- Joins a mower's plastic blade disc to its motor shaft at 3,000 rpm. Torque 0.2 N·m, 0.26 at peak.
- Datum: top face of the disc, on the shaft axis; z up.
- Shaft: 8 mm, from z −1 up to a 10 mm shoulder at z 13.5. It has a flat 0.5 mm deep from z 7.7 to 11.7.
- Disc: 3 mm thick, centre hole just over 12 mm. Three M4 × 8 screws come from below at radius 12.5 mm.
- A fixed guard collar of inner radius 18.3 mm ends at z 4.5. The hub should close it against grass without touching.
- The motor's carrier begins at z 14.5.
- If the fastening to the shaft works loose, the disc must not fall off.
- Wet grass; 20,000 a year.

Runout matters most here, since any offset shakes the whole disc. I turn pilot, flange face and bore in one chucking, so all three are true to each other. Aluminium 6061-T6 is light, cuts cleanly and holds M4 threads.

The 12 mm pilot centres the disc. The flange, 34 mm across and 6 mm thick, gives the three screws 5 mm of thread. It stands 1.5 mm up inside the guard's collar with 1.3 mm of air round it, a simple labyrinth.

A 20 mm neck runs up to z 13.5 and seats on the shaft's shoulder, which sets the height and takes upward thrust. An M4 set screw at z 9.7 presses on the middle of the flat. At peak torque the shaft's surface sees only 0.26 / 0.004 = 65 N.

The flat is short and closed below. If the screw slackens a little, its tip catches on the flat's lower end and the disc stays on. That step is only 0.5 mm high, though: with M4's pitch of 0.7 mm, the tip clears it after 0.5 / 0.7 = 0.7 of a turn, and the disc can drop. So the set screw must have a locking patch on its thread, which keeps a slack screw from turning further out.

The part in FreeCAD (millimetres):

```python
"""Blade hub."""

import math
import FreeCAD as App
import Part
from FreeCAD import Vector


def polar(radius, angle):
    return radius * math.cos(math.radians(angle)), radius * math.sin(math.radians(angle))


def turned(profile):
    """A profile (r, z), revolved about Z."""
    points = [Vector(r, 0, z) for r, z in profile]
    face = Part.Face(Part.makePolygon(points + points[:1]))
    return face.revolve(Vector(0, 0, 0), Vector(0, 0, 1), 360)


HUB_FLANGE = 17
HUB_NECK = 10
HUB_THICK = 6
HUB_HIGH = 13.5
HUB_PILOT = 12
HUB_PILOT_HIGH = 2
HUB_EDGE = 0.5
HUB_SCREWS, SET_SCREW_Z = [polar(12.5, a) for a in (60, 180, 300)], 9.7
MOTOR_SHAFT = 8

bore, pilot, low, e = MOTOR_SHAFT / 2, HUB_PILOT / 2, -HUB_PILOT_HIGH, HUB_EDGE
hub = turned([
    (bore + e, low),
    (pilot - e, low),
    (pilot, low + e),
    (pilot, 0),
    (HUB_FLANGE, 0),
    (HUB_FLANGE, HUB_THICK),
    (HUB_NECK, HUB_THICK),
    (HUB_NECK, HUB_HIGH - e),
    (HUB_NECK - e, HUB_HIGH),
    (bore + e, HUB_HIGH),
    (bore, HUB_HIGH - e),
    (bore, low + e),
])
holes = [Part.makeCylinder(2, HUB_THICK + 2, Vector(x, y, -1)) for x, y in HUB_SCREWS]
holes.append(Part.makeCylinder(2, HUB_NECK, Vector(2, 0, SET_SCREW_Z), Vector(1, 0, 0)))

result = hub.cut(holes)
Part.show(result)
```
